Turning with a drum at up to 83 rev/min, this part hands treatment liquid at 6 bar from a still PTFE disc, pressed on with about 1.7 kN, to ten 8 mm tubes on G 1/8 fittings. The disc is 63.7 mm across and has one 8 mm window at 22.5 mm radius, under which one outlet should close before the next opens. Measured outwards from the sliding face, a 25 mm shaft seal sits at 38 to 45 mm and two 6004 bearings at 56 to 80 mm, kept by an M8 screw and washer; on the other side a plate with a 40.3 mm bore and five M6 threads on a 94 mm circle drives it, and twenty are needed a year.

Face, seal track and bearing seat must run true to each other, so they are turned in one chucking, in 304 for the liquid.

The flange is 110 mm across and 30 mm thick. Ten 5.5 mm ports lie in its face at 22.5 mm radius. Halfway between two of them the window is 7.04 mm from each, and they would meet at 6.75 mm, so only one is ever open, with 0.29 mm to spare. Ports of 6 mm would meet the window at 7 mm. That leaves 0.04 mm, and a port drilled 0.1 mm oversize takes 0.05 mm, so two could be open at once.

Each port turns outwards through an 8.8 mm bore at mid-thickness. At their inner ends these bores keep 3.2 mm of wall between them. A flat, 1 mm deep, gives every fitting a face to seal on.

The five screw holes stand midway between the ports. The 25 mm track steps down to a 20 mm seat, which ends 0.2 mm short of the bearings so that the washer clamps their rings. A 40 mm pilot centres the back.

CAD program (CadQuery, mm):

```python
"""Rotor."""

from math import cos, radians, sin
import cadquery as cq

CLEAR = {3: 3.4, 5: 5.5, 6: 6.6, 8: 9, 10: 11, 12: 13.5, 14: 15.5}  # clearance holes, ISO 273 medium
G18 = 9.73
G18_CORE = 8.8
HUB_BOLTS = 5
ROTOR_D, ROTOR_T, ROTOR_PCD, ROTOR_PILOT, PORTS, PORT_D, PORT_R = 110, 30, 94, 40, 10, 5.5, 22.5  # the disc's 8 mm window never opens two ports at once
SEAL_SHAFT = 25
BEARING_AT = 56
BEARING_BORE = 20
BEARING_W = 12
PORT_SEAT = ROTOR_D / 2 - 1
PORT_FLAT_L = 24


def polar(r, angle):
    return r * cos(radians(angle)), r * sin(radians(angle))


def ring(d, count, start=0):
    return [polar(d / 2, start + 360 * k / count) for k in range(count)]


ROTOR_SPIGOT = [(BEARING_BORE / 2 - 0.5, BEARING_AT + 2 * BEARING_W - 0.2), (BEARING_BORE / 2, BEARING_AT + 2 * BEARING_W - 1.2), (BEARING_BORE / 2, BEARING_AT),
                (SEAL_SHAFT / 2 - 0.7, BEARING_AT), (SEAL_SHAFT / 2, BEARING_AT - 2), (SEAL_SHAFT / 2, 0), (ROTOR_D / 2 - 1, 0), (ROTOR_D / 2, -1), (ROTOR_D / 2, -ROTOR_T)]
ROTOR_BACK = [(ROTOR_PILOT / 2 - 1, -ROTOR_T - 6), (ROTOR_PILOT / 2, -ROTOR_T - 5), (ROTOR_PILOT / 2, -ROTOR_T)]
ROTOR_TAP, PORT_TAP, PORT_WAY_END = 20, 10, PORT_R - PORT_D / 2 - 1
ROTOR_BOLTS = ring(ROTOR_PCD, HUB_BOLTS, 180)
PORT_ANGLES = [360 / PORTS * (k + 0.5) for k in range(PORTS)]


def radial_bore(d, r):
    """A bore along x, from radius r out past the rim."""
    return cq.Workplane("YZ", origin=(r, 0, -ROTOR_T / 2)).circle(d / 2).extrude(ROTOR_D - r)


def make_rotor():
    top = ROTOR_SPIGOT[0][1]
    rotor = (
        cq.Workplane("XZ")
        .polyline([(0, top), *ROTOR_SPIGOT, *reversed(ROTOR_BACK), (0, ROTOR_BACK[0][1])])
        .close()
        .revolve(360, (0, 0, 0), (0, 1, 0))
        .faces(">Z")
        .workplane(origin=(0, 0, top))
        .hole(8, ROTOR_TAP)
        .pushPoints(ROTOR_BOLTS)
        .hole(CLEAR[6])
    )
    port = cq.Workplane("XY").center(PORT_R, 0).circle(PORT_D / 2).extrude(-ROTOR_T / 2)
    way = radial_bore(G18_CORE, PORT_WAY_END)
    tap = radial_bore(G18, PORT_SEAT - PORT_TAP)
    flat = cq.Workplane("XY").center((PORT_SEAT + ROTOR_D) / 2, 0).rect(ROTOR_D - PORT_SEAT, 30).extrude(-PORT_FLAT_L)
    for a in PORT_ANGLES:
        for tool in (port, way, tap, flat):
            rotor = rotor.cut(tool.rotate((0, 0, 0), (0, 0, 1), a))
    return rotor


result = make_rotor()
```
